- Closes the gear housing under each rotor of a 123 g toy quadcopter, lets the motor's cooling air out, and comes off for gear repairs.
- Datum: rotor axis, at the housing's lower rim; +x points outward along the arm, z up.
- Rim outline: 16.4 mm radius round the axis, drawn out to 5.4 mm radius round x = -18.5.
- Two guide ribs hang 1.5 mm below the rim, 60° either side of +x, with faces 15.5 mm from the axis.
- At x = -19.4 a 3.4 mm spigot ends at z = -3.5, with a 1.35 mm pilot hole.
- At x = 18.3 a 5 mm lug ends at the rim, with a 2 mm through hole; a 1.35 mm pilot above it runs from z = 6 to 9.9.
- Inside: a wheel of 9.2 mm radius down to z = -7.6, the shaft's end at -7.9, and a pinion at x = -10.35 down to -8.0.
- Knocks from the ground. 400,000 a year.

Knocks from below and repeated removal call for a tough, springy plastic, so the cap is moulded in polypropylene with 0.7 mm walls. It is a bowl 9.7 mm deep, which leaves 1 mm under the pinion. The walls draw in toward the bottom, so it leaves a plain two-part mould.

Air leaves through twelve openings between 1.5 mm spokes, from 5.4 to 13 mm radius: about 300 mm² in plan. The middle stays solid and carries a small pip 0.55 mm under the shaft's end. If the grille is pushed in at its middle, the pip meets the shaft before the floor reaches the gears.

The cap's socket takes the spigot 1 mm deep, and a 1.7 x 5 mm screw sits there in a well. At the other end a 2.6 mm lug takes a 12 mm screw through the housing: 12 - 2.6 - 6 = 3.4 mm of thread in the pilot above. The two guide ribs keep the thin rim in line.

CAD program (CadQuery, mm):

```python
"""Pod cap. The origin is on the rotor axis, 6 mm above the housing's lower rim: the rim is at z = -6 here."""

import math
import cadquery as cq

DRAFT, BORE_DRAFT = 1.0, 0.7
SHORT = (1.7, 5, 3.2, 1.4)
HEAD_D = SHORT[2]
CLEAR_D = 2.0
WELL_D = 3.7
SEAT = 1.0  # plastic under a screw's head
PLAY, LEAD_IN = 0.2, 0.3  # of pegs and other moulded slip fits
SPIGOT, SPIGOT_D = 1.0, 3.4  # upper bosses reach this far into the lower ones
POD_R = 16.5
POD_DEPTH = 6
POD_TAIL_X, POD_TAIL_R = -18.5, 5.5
LUG_X, LUG_D, CAP_LUG_H = 18.3, 5, 2.6
CAP_ROWS = [(0, 0), (3.3, 0.15), (5.6, 1.7), (9.7, 5.8)]  # depth, and how far the wall has drawn in
CAP_SCREW_X, CAP_SPIGOT, CAP_WALL = -19.4, 3.5, 0.7  # the screw's boss reaches down into the cap
CAP_GRILLE = (12, 5.4, 13, 1.5)  # air outlets: spokes, inner and outer radius, a spoke's width
CAP_PIP_D, CAP_PIP_GAP = 2.4, 0.55  # knocked from below, the grille bears on the shaft's end
GEAR_Z = -13.6


def post(x, y, z0, z1, d, draft=DRAFT):
    """A boss or core pin, d across at z0, that narrows toward z1."""
    h = abs(z1 - z0)
    base, way = cq.Vector(x, y, z0), cq.Vector(0, 0, z1 - z0)
    if not draft:
        return cq.Solid.makeCylinder(d / 2, h, base, way)
    return cq.Solid.makeCone(d / 2, d / 2 - h * math.tan(math.radians(draft)), h, base, way)


def mouth(x, y, z, way, d, lead=LEAD_IN):
    """The countersink of a hole of diameter d that starts at z and runs up (way 1) or down (way -1)."""
    return post(x, y, z - way * 0.05, z + way * (lead + 0.05), d + 2 * (lead + 0.05), 45)


def turned(x, y, angle):
    a = math.radians(angle)
    return x * math.cos(a) - y * math.sin(a), x * math.sin(a) + y * math.cos(a)


def teardrop(r, tail_r, z=0):
    """Outline of a pod: the circle round the rotor axis, drawn out toward the arm."""
    a = 90 + math.degrees(math.asin((r - tail_r) / -POD_TAIL_X))
    (x0, y0), (x1, y1) = turned(r, 0, a), turned(tail_r, 0, a)
    x1 += POD_TAIL_X
    return (
        cq.Workplane("XY", origin=(0, 0, z))
        .moveTo(x0, -y0)
        .threePointArc((r, 0), (x0, y0))
        .lineTo(x1, y1)
        .threePointArc((POD_TAIL_X - tail_r, 0), (x1, -y1))
        .close()
        .val()
    )


def cap_form(inset):
    rows = [(-inset, 0, 1.05), (*CAP_ROWS[1], 1.1), (*CAP_ROWS[2], 1.3), (CAP_ROWS[3][0] - inset, CAP_ROWS[3][1] - inset, 1.4)]
    outlines = [
        teardrop(POD_R - 0.15 - inset * lean - k, POD_TAIL_R - 0.15 - inset * 1.15 - 0.3 * k, -POD_DEPTH - depth)
        for depth, k, lean in rows
    ]
    return cq.Workplane(obj=cq.Solid.makeLoft(outlines, True))


spokes, inner, outer, width = CAP_GRILLE
seat = -POD_DEPTH - CAP_SPIGOT

grille = cq.Workplane("XY", origin=(0, 0, -18)).circle(outer).circle(inner).extrude(8)
grille = grille.cut(
    cq.Workplane("XY", origin=(0, 0, -18))
    .polarArray((inner + outer) / 2, 0, 360, spokes)
    .rect(outer - inner + 2, width)
    .extrude(8)
)

lug = (
    cq.Workplane("XY", origin=(LUG_X - 1.2, 0, -POD_DEPTH))
    .slot2D(LUG_D + 2.2, LUG_D - 0.2)
    .extrude(-CAP_LUG_H, taper=DRAFT)
)
screw_boss = cap_form(CAP_WALL / 2).intersect(
    cq.Workplane(obj=post(CAP_SCREW_X, 0, seat + SPIGOT, -20, WELL_D + 2 * CAP_WALL, -BORE_DRAFT))
)

cap = cap_form(0).union(lug).cut(cap_form(CAP_WALL)).union(screw_boss)

# the screw's well, clearance hole and spigot socket
cap = (
    cap.cut(cq.Workplane(obj=post(CAP_SCREW_X, 0, seat - SEAT, -20, WELL_D, -BORE_DRAFT)))
    .cut(cq.Workplane(obj=post(CAP_SCREW_X, 0, seat, seat - 2, CLEAR_D, 0)))
    .cut(cq.Workplane(obj=post(CAP_SCREW_X, 0, seat, seat + SPIGOT, SPIGOT_D + PLAY, 0)))
    .cut(cq.Workplane(obj=mouth(CAP_SCREW_X, 0, seat + SPIGOT, -1, SPIGOT_D + PLAY)))
)

# the lug's clearance hole and head recess
cap = (
    cap.cut(cq.Workplane(obj=post(LUG_X, 0, -5, -10, CLEAR_D, 0)))
    .cut(cq.Workplane(obj=post(LUG_X, 0, -POD_DEPTH, 1.2 * SEAT - POD_DEPTH - CAP_LUG_H, HEAD_D - 0.2)))
)

pip = post(0, 0, GEAR_Z - LEAD_IN - CAP_PIP_GAP, CAP_WALL / 2 - POD_DEPTH - CAP_ROWS[-1][0], CAP_PIP_D, -10)
cap = cap.cut(grille).union(cq.Workplane(obj=pip))

result = cap
```
